Our spraying helicopter carries 16 litres of farm chemical on each flank. Design the vessel; 600 a year.

Origin: the middle of its floor, z up, with the aircraft toward -y. The floor rests on a flat tray and is held by two M6 screws from below, at (±70, 0). An outlet fitting with a 16 mm spigot is welded in at (0, -40). A threaded neck ring is welded on top at z = 297; its spigot is 169.6 mm across and its shoulder 187.

The aircraft's skin stands at y = -150. Two 14 mm posts rise at (±158, -110). Landings reach 10 g with the tank full. The contents include solvents and acids, and the inside must rinse clean. No screw may pierce a wetted wall.

HDPE stands up to the chemicals and can be welded to the outlet and neck. A hollow body with one wide mouth suits rotational moulding: no core, no seam under load, and a mould that makes sense for 600 a year.

The wall is 3 mm. The body swells from a 210 × 144 mm floor to 356 × 286 at 170 mm up, then draws in to the neck. Its rounded corners pass inside the posts, and it stays 7 mm off the aircraft. A mean section of about 0.07 m² over 269 mm gives some 19 litres, so 16 leave air for slosh. Curved sides resist the bulge of a 10 g landing better than flats, and leave no corners to trap residue.

The screws get blind pockets in the floor, 8.4 mm wide and 13 deep, for M6 inserts, so the wet wall runs unbroken over them. The inserts are 9 mm across; pockets as wide as that would leave the knurls no plastic to melt into and the screws no sure hold, so these are 0.3 mm less on each side. After moulding, the top is opened to 170 mm, which leaves a flat rim 5 mm wide, inside a 6 mm corner radius, for the neck's weld, and the outlet is drilled at 16 mm.

The part in FreeCAD (millimetres):

```python
"""Chemical tank."""

import math
import FreeCAD as App
import Part
from FreeCAD import Vector

Z = Vector(0, 0, 1)
SIDES = (1, -1)


def sin(angle):
    return math.sin(math.radians(angle))


def cos(angle):
    return math.cos(math.radians(angle))


def outline(corners):
    """A face in the XZ plane through corners (u, v) or, at a right angle, (u, v, radius)."""
    points = [Vector(c[0], 0, c[1]) for c in corners]
    edges, ends = [], []
    for i, (corner, point) in enumerate(zip(corners, points)):
        if len(corner) > 2:
            radius = corner[2]
            back = (points[i - 1] - point).normalize()
            ahead = (points[(i + 1) % len(points)] - point).normalize()
            start, end = point + back * radius, point + ahead * radius
            middle = point + (back + ahead) * (radius * (1 - math.sqrt(0.5)))
            ends.append((start, end, Part.Arc(start, middle, end).toShape()))
        else:
            ends.append((point, point, None))
    for i, (start, end, arc) in enumerate(ends):
        if arc:
            edges.append(arc)
        edges.append(Part.LineSegment(end, ends[(i + 1) % len(ends)][0]).toShape())
    return Part.Face(Part.Wire(edges))


def turned(profile):
    """Revolves an outline in (radius, height) about the z axis."""
    return outline(profile).revolve(Vector(0, 0, 0), Z, 360)


def faired(rows, count):
    """Rows at even steps, on curves that pass through the given ones without overshooting them."""
    steps = [math.hypot(b[0] - a[0], 1.5 * max(abs(v - u) for u, v in zip(a[1:], b[1:]))) for a, b in zip(rows, rows[1:])]
    rates = [[(v - u) / h for u, v in zip(a, b)] for a, b, h in zip(rows, rows[1:], steps)]
    slopes = [rates[0], *([2 * p * q / (p + q) if p * q > 0 else 0 for p, q in zip(a, b)] for a, b in zip(rates, rates[1:])), rates[-1]]
    out = []
    for i in range(count):
        s, k = i * sum(steps) / (count - 1), 0
        while k < len(steps) - 1 and s > steps[k]:
            s, k = s - steps[k], k + 1
        t, h = s / steps[k], steps[k]
        out.append([(1 + 2 * t) * (1 - t) ** 2 * a + t * (1 - t) ** 2 * h * p + t * t * (3 - 2 * t) * b + t * t * (t - 1) * h * q for a, b, p, q in zip(rows[k], rows[k + 1], slopes[k], slopes[k + 1])])
    return out


def oval(height, u0, u1, v0, v1, fullness):
    """A closed section: fullness 2 is an ellipse, 4 nearly a box."""
    bulge = lambda c: math.copysign(abs(round(c, 9)) ** (2 / fullness), c)
    return [Vector((u0 + u1 + (u1 - u0) * bulge(cos(a))) / 2, (v0 + v1 + (v1 - v0) * bulge(sin(a))) / 2, height) for a in (22.5 * k + 45 for k in range(16))]


def pod(rows, wall=0, count=16):
    """A smooth solid through rows (height, u0, u1, v0, v1, fullness); with a wall, the room inside it."""
    rings, run, sections = [oval(*row) for row in faired(rows, count)], [0.0], []
    for k in range(16):
        run.append(run[-1] + (1.2 if k % 4 in (1, 2) else 1.0))
    for k, points in enumerate(rings):
        moved = []
        for i, (point, before, after) in enumerate(zip(points, rings[max(k - 1, 0)], rings[min(k + 1, count - 1)])):
            along = (points[(i + 1) % 16] - point).normalize() + (point - points[i - 1]).normalize()
            inward = Z.cross(along).normalize()
            rise = after - before
            moved.append(point + inward * (wall * math.hypot(1, rise.dot(inward) / rise.z)))
        curve = Part.BSplineCurve()
        curve.interpolate(Points=moved, PeriodicFlag=True, Parameters=run)
        sections.append(Part.Wire([curve.toShape()]))
    return Part.makeLoft(sections, True, False, False, 8)


TANK_WALL = 3
TANK_ROWS = [(0, -105, 105, -72, 72, 2.6), (16, -136, 136, -102, 102, 2.7), (58, -164, 164, -128, 128, 2.8), (170, -178, 178, -143, 143, 2.8), (226, -168, 168, -136, 136, 2.7), (256, -134, 134, -118, 118, 2.3), (272, -104, 104, -102, 102, 2)]
TANK_NECK_D = 194
TANK_TOP = 322
TANK_MOUTH = 170
TANK_SEAM = TANK_TOP - 25
TANK_SCREWS, OUTLET_Y = [(s * 70, 0) for s in SIDES], -40
INSERTS = {4: (6, 8), 6: (9, 12)}  # thread: outside and length of a heat-set insert; each sits in a blind moulded pocket, so the wet wall stays whole
INSERT_BITE = 0.3  # plastic on each side of a pocket for the insert's knurls to melt into
TANK_POCKETS = [(x, y, 6) for x, y in TANK_SCREWS]


def vessel(rows, neck, top, wall, floor, pockets):
    """A pod with a neck, closed; with a wall, the room inside it."""
    r, shoulder, blend = neck / 2 - wall, rows[-1][0] - wall, 3 + 0.6 * wall
    tank = pod(rows, wall, 24)
    tank = tank.common(Part.makeBox(400, 400, shoulder - floor, Vector(-200, -200, floor)))
    tank = tank.fuse(turned([(0, shoulder - 5), (r + blend, shoulder - 5), (r + blend, shoulder), (r, shoulder + blend), (r, top - wall, 6 - wall), (0, top - wall)])).removeSplitter()
    for x, y, size in pockets:
        d, depth = INSERTS[size]
        side, crown = d / 2 - INSERT_BITE + floor, depth + 1 + floor
        foot = [(side + wall, 0), (side + wall, floor), (side, floor, wall / 2)] if wall else [(side, 0)]
        pocket = turned([(0, 0), *foot, (side, crown, 1 + floor), (0, crown)])
        tank = tank.cut(pocket.translated(Vector(x, y, 0)))
    return tank


def tank_body(wall=0):
    return vessel(TANK_ROWS, TANK_NECK_D - 2, TANK_SEAM, wall, wall, TANK_POCKETS)


outside, room = tank_body(), tank_body(TANK_WALL)
tank = outside.cut(room)
tank = tank.cut(Part.makeCylinder(TANK_MOUTH / 2, 5, Vector(0, 0, TANK_SEAM - 5)))
tank = tank.cut(Part.makeCylinder(16 / 2, 5, Vector(0, OUTLET_Y, 0)))

result = tank.removeSplitter()
Part.show(result)
```
